Job: link the two stages of a planetary gearhead, taking torque from three fast planets and driving three slow ones. 20,000 a year.

Datum: z = 0 is this part's face toward the motor, with z away from the motor.

- Fast planets: bore 1.15, on a 2.7 mm radius, from z −1.18 to −0.08.
- Slow planets: 18 teeth, module 0.2, 25 degrees, shift −0.25, acetal, also at 2.7 mm, from z 0.88 to 2.88. The stage is 6:1 in a 45-tooth ring, whose tooth tips lie on 8.54 mm.
- The motor's pinion, 2.24 across, can reach z 0.1 when the gears float inward.
- The next carrier's face is at z 2.96.

The part has no bearing and may float. It turns at up to 2,500 rpm and carries 0.0085 N m at stall. Grease, and room air from dry to damp.

One PA6 moulding does both jobs: a disc with three pins on one side and a 9-tooth sun on the other. The planets on both sides centre it, so it needs no bearing.

The disc is 7.2 across, inside the ring's teeth, and 0.8 thick, which leaves 0.08 to the planets on either side. The pins are 1.1 in diameter and 1.0 long, so they end short of the planets' far faces. Each carries 8.5 / (3 × 2.7) = 1 N.

The sun carries the whole torque. Its 1.36 mm root sees 8.5 / (π × 1.36³ / 16) = 17 MPa in torsion at stall, which nylon takes. A shift of +0.25 keeps the nine teeth from being undercut. The sun ends at z 2.7, clear of the next carrier.

A well 2.6 across and 0.3 deep gives the pinion room. The pins and the sun's free end are chamfered for assembly.

CAD program (CadQuery, mm):

```python
"""Sun carrier."""

from math import acos, cos, hypot, pi, radians, sin, tan
import cadquery as cq

MODULE, PRESSURE_ANGLE, SHIFT = 0.2, 25, 0.25
BACKLASH = 0.04
SUN_TEETH = 9
PLANET_TEETH = 18
PLANETS = 3
SUN_TIP, SUN_ROOT = 2.24, 1.36  # diameters; the suns' contact ratio is 1.28, and 1.18 with the pins' play taken up
ROOT_R = 0.3 * MODULE
ORBIT = MODULE * (SUN_TEETH + PLANET_TEETH) / 2
INPUT_W, INPUT_PIN_D = 1.1, 1.1
OUTPUT_W = 2
TOOTH_LEAD = 0.25
TOOTH_LEAD_L = 0.15
PIN_LEAD = 0.1
END_RELIEF = 0.1  # keeps the ends of pins and suns clear of the next piece
CARRIER_D, CARRIER_T, PINION_WELL_D, PINION_WELL_H = 7.2, 0.8, 2.6, 0.3  # the pinion ends in this well, so it stays in mesh as the stack floats


def polar(radius, angle):
    return radius * cos(angle), radius * sin(angle)


def gear_outline(teeth, root, tip, shift, thinning):
    """Involute spur teeth, one of them on +x; radial below the base circle."""
    alpha = radians(PRESSURE_ANGLE)
    base = MODULE * teeth / 2 * cos(alpha)
    thickness = MODULE * (pi / 2 + 2 * shift * tan(alpha)) - thinning

    def half(radius):
        roll = acos(min(base / radius, 1))
        return thickness / (MODULE * teeth) + tan(alpha) - alpha - tan(roll) + roll

    foot, top, pitch = max(base, root / 2), tip / 2, 2 * pi / teeth
    middle = (foot + top) / 2
    outline = cq.Workplane("XY").moveTo(*polar(root / 2, -half(foot)))
    for at in (k * pitch for k in range(teeth)):
        outline = (
            outline.lineTo(*polar(foot, at - half(foot)))
            .threePointArc(polar(middle, at - half(middle)), polar(top, at - half(top)))
            .threePointArc(polar(top, at), polar(top, at + half(top)))
            .threePointArc(polar(middle, at + half(middle)), polar(foot, at + half(foot)))
            .lineTo(*polar(root / 2, at + half(foot)))
            .threePointArc(polar(root / 2, at + pitch / 2), polar(root / 2, at + pitch - half(foot)))
        )
    return outline.close()


def spur_gear(outline, root, tip, width, root_r=ROOT_R):
    """Stands on z = 0. The teeth are chamfered at the far end."""
    gear = (
        outline.extrude(width)
        .edges("|Z")
        .filter(lambda e: hypot(e.Center().x, e.Center().y) < root / 2 + 0.001)
        .fillet(root_r)
    )
    envelope = (
        cq.Workplane("XZ")
        .polyline([
            (0, 0),
            (tip / 2 + TOOTH_LEAD, 0),
            (tip / 2 + TOOTH_LEAD, width - 2 * TOOTH_LEAD_L),
            (tip / 2 - TOOTH_LEAD, width),
            (0, width),
        ])
        .close()
        .revolve(360, (0, 0), (0, 1))
    )
    return gear.intersect(envelope)


def sun_gear(width):
    """A gap faces each planet."""
    outline = gear_outline(SUN_TEETH, SUN_ROOT, SUN_TIP, SHIFT, BACKLASH / 2)
    return spur_gear(outline, SUN_ROOT, SUN_TIP, width).rotate((0, 0, 0), (0, 0, 1), 180 / SUN_TEETH)


def carrier_blank(width, pin_d):
    """A disc on z = 0, with the pins for planets of that width toward the motor."""
    pins = (
        cq.Workplane("XY")
        .polarArray(ORBIT, 0, 360, PLANETS)
        .circle(pin_d / 2)
        .extrude(-(width - END_RELIEF))
    )
    return (
        cq.Workplane("XY")
        .circle(CARRIER_D / 2)
        .extrude(CARRIER_T)
        .union(pins)
        .faces("<Z")
        .edges()
        .chamfer(PIN_LEAD)
    )


blank, teeth = carrier_blank(INPUT_W, INPUT_PIN_D), sun_gear(CARRIER_T + OUTPUT_W - END_RELIEF)
well = cq.Workplane("XY").circle(PINION_WELL_D / 2).extrude(PINION_WELL_H)

result = blank.union(teeth).cut(well)
```
